A small motor turns a robot's range scanner through a round rubber belt, 2 mm thick, and the part wanted is the driver on the motor's shaft. The shaft is 2 mm across, knurled, and ends 11.5 mm above the motor's face. Screw heads reach 3.3 above that face. The belt runs 8.8 above it, to a rotor whose groove has a bottom radius of 36.4, with its axis 59.2 mm away. The motor runs at 2,100 rpm and the scanner should turn at about 300. The rotor needs up to 9 mN m. It runs whenever the robot does, in some dust. Demand is 80,000 a year.

The speed ratio sets the groove. The belt's centre runs at 37.4 mm on the rotor; with a groove bottom of 4.4 it runs at 5.4 here, and 37.4 / 5.4 = 6.9 gives 303 rpm. The peak torque is then only 9 / 6.9 = 1.3 mN m, so a press fit on the knurled shaft is enough and no screw unbalances it.

Acetal grips the shaft with 0.06 mm of interference. The bore is 7.2 long and closed at its end: the pulley is pushed on until the shaft meets that floor, which puts the groove at the belt's height without measuring. The groove has the cord's own 1 mm radius and opens into flanges 12.4 across, which keep the belt on. The hub ends 4.3 above the motor, clear of the screws. Two slides form the groove.

The model, in CadQuery:

```python
"""Scanner pulley. Its groove lies on z = 0. It is pressed on until the shaft meets the floor of its bore."""

import cadquery as cq

SNUG = 0.03
SCANNER_Z = 63
PULLEY_R = 4.4
CORD_D = 2
CORD_Z = 71.8

SCANNER_MOTOR = (24.4, 12.3, 6.2, 1.5, 2, 11.5, 16, 1.6, 0)

floor = SCANNER_Z + SCANNER_MOTOR[5] - CORD_Z
pulley = (
    cq.Workplane("XZ")
    .moveTo(0, -4.5)
    .lineTo(2.8, -4.5)
    .lineTo(2.9, -2.4)
    .lineTo(6.2, -2.4)
    .lineTo(6.2, -1.3)
    .lineTo(PULLEY_R + 1, -CORD_D / 2)
    .threePointArc((PULLEY_R, 0), (PULLEY_R + 1, CORD_D / 2))
    .lineTo(6.2, 1.3)
    .lineTo(6.2, 2.4)
    .lineTo(2.2, 2.4)
    .lineTo(2.1, floor + 1)
    .lineTo(0, floor + 1)
    .close()
    .revolve(360, (0, 0, 0), (0, 1, 0))
)

# Straight hole with a lead-in, for the shaft that is pressed home against its floor.
bore = (
    cq.Workplane("XY", origin=(0, 0, -4.5))
    .circle(SCANNER_MOTOR[4] / 2 - SNUG)
    .extrude(floor + 4.5)
)
pulley = (
    pulley.cut(bore)
    .faces("<Z")
    .edges(cq.selectors.RadiusNthSelector(0))
    .chamfer(0.3)
)

result = pulley
```
